- Job: the body of a small servo motor. It holds the wound core, joins two end shields and carries off 66 W at about 95 °C.
- Datum: front end, on the axis; x right, y down.
- Core: 54.09 mm diameter, 47 mm long, front face at 14.5 mm. It must hold 3.8 N m, hot.
- Front shield: spigot 52.97 mm, entering 5.3 mm. Rear shield: spigot 54.97 mm, entering 2 mm, seated at 74 mm.
- M3 tie screws run through at (±26, ±15). M3 screw tips enter 1.5 mm from the rear at (±15, ±26).
- M5 screws with 9.2 mm washers sit just outside the body at (±24.75, ±24.75).
- On the right side, 30 mm from the axis: a 7 mm grommet at 69 mm on the centreline; M2.5 screws at 71 mm (10.8 below) and 66 mm (10.8 above); an M3 earth screw at 63.1 mm (8.9 below).
- Room: 61 mm square. 10,000 a year.

The section hardly changes over 74 mm, so I extrude it in 6063-T6 with all eight 3.4 mm screw ways in the die. It is then sawn and bored from both ends, and painted except on the fits and the earth spot.

Corners are relieved to 19.5 mm from the axis, which leaves 0.65 mm beside the M5 washers.

The bore has three steps. 53 mm takes the front spigot and forms the core's stop at 14.5 mm. 54 mm grips the core. 55 mm, from 65 mm on, takes the rear spigot. A relief at the stop lets the core's sharp edge seat.

The core is 0.09 mm larger than its bore. At 180 °C the bore grows 0.2 mm, so the frame drops over it. At 95 °C a quarter to a half of the grip remains, depending on the bore's tolerance.

Side walls are 3 mm at the core. The thinnest place, 0.8 mm, is between each screw way and the 55 mm bore.

The model, in CadQuery:

```python
"""Frame."""

import cadquery as cq

SQUARE = 60
FLANGE_T = 7
NOTCH, NOTCH_R, EDGE = 19.5, 5, 1.5  # corner relief for the flange screws, and the chamfer beside it
FRAME_L = 74
TIE_X, TIE_Z = 26, 15  # body screws at (26, 15), cap screws at (15, 26)
EASE = 0.3
CLEAR = {2.5: 2.9, 3: 3.4, 6: 6.6}
STATOR_D = 54
STACK_Y = 21.5
FRAME_BORE = 53  # in front of the shoulder that the stack stops on
REAR_BORE, REAR_BORE_Y = 55, 72  # leaves more resin round the terminals, and takes the rear shield's spigot
RELIEF_W = 1.5
RELIEF_DEPTH = 0.25
OUTLET_Y = 73
OUTLET_SCREWS = [(5, -10.8), (0, 10.8)]
EARTH_SCREW = (-2.9, -8.9)
LEAD_HOLE_D = 7
LEAD_HOLE_Y = 76


def corners(x, y):
    return [(x, y), (-x, y), (-x, -y), (x, -y)]


BODY_SCREWS = corners(TIE_X, TIE_Z)
CAP_SCREWS = corners(TIE_Z, TIE_X)
SIDE_THREADS = [*((2.5, place) for place in OUTLET_SCREWS), (3, EARTH_SCREW)]


def body(length):
    """The square with its relieved corners."""
    reach = 20
    notches = (
        cq.Workplane("XY")
        .pushPoints(corners(NOTCH + reach, NOTCH + reach))
        .rect(2 * reach, 2 * reach)
        .extrude(length)
        .edges("|Z")
        .fillet(NOTCH_R)
    )
    return (
        cq.Workplane("XY")
        .rect(SQUARE, SQUARE)
        .extrude(length)
        .cut(notches)
        .edges("|Z and (>X or <X or >Y or <Y)")
        .chamfer(EDGE)
    )


def seat_relief(z):
    """Lets the stack's sharp edge reach its shoulder, which is at height z: (radius, z) corners."""
    deep = STATOR_D / 2 + RELIEF_DEPTH
    return [(deep, z), (deep, z + RELIEF_W / 3), (STATOR_D / 2, z + RELIEF_W)]


shoulder = STACK_Y - FLANGE_T
rear = REAR_BORE_Y - FLANGE_T

bore = (
    cq.Workplane("XZ")
    .polyline(
        [
            (0, 0),
            (FRAME_BORE / 2 + EASE, 0),
            (FRAME_BORE / 2, EASE),
            (FRAME_BORE / 2, shoulder),
            *seat_relief(shoulder),
            (STATOR_D / 2, rear - EASE),
            (STATOR_D / 2 + EASE, rear),
            (REAR_BORE / 2, rear),
            (REAR_BORE / 2, FRAME_L - EASE),
            (REAR_BORE / 2 + EASE, FRAME_L),
            (0, FRAME_L),
        ]
    )
    .close()
    .revolve(360, (0, 0), (0, 1))
)

# for the power cores, the outlet's screws and the earth screw
side_holes = cq.Workplane("YZ").moveTo(0, LEAD_HOLE_Y - FLANGE_T).circle(LEAD_HOLE_D / 2)
for d, (back, up) in SIDE_THREADS:
    side_holes = side_holes.moveTo(-up, OUTLET_Y + back - FLANGE_T).circle(d / 2)
side_holes = side_holes.extrude(SQUARE)

frame = (
    body(FRAME_L)
    .faces(">Z")
    .workplane(origin=(0, 0, FRAME_L))
    .pushPoints(BODY_SCREWS + CAP_SCREWS)
    .hole(CLEAR[3])
    .cut(bore)
    .cut(side_holes)
)

result = frame
```
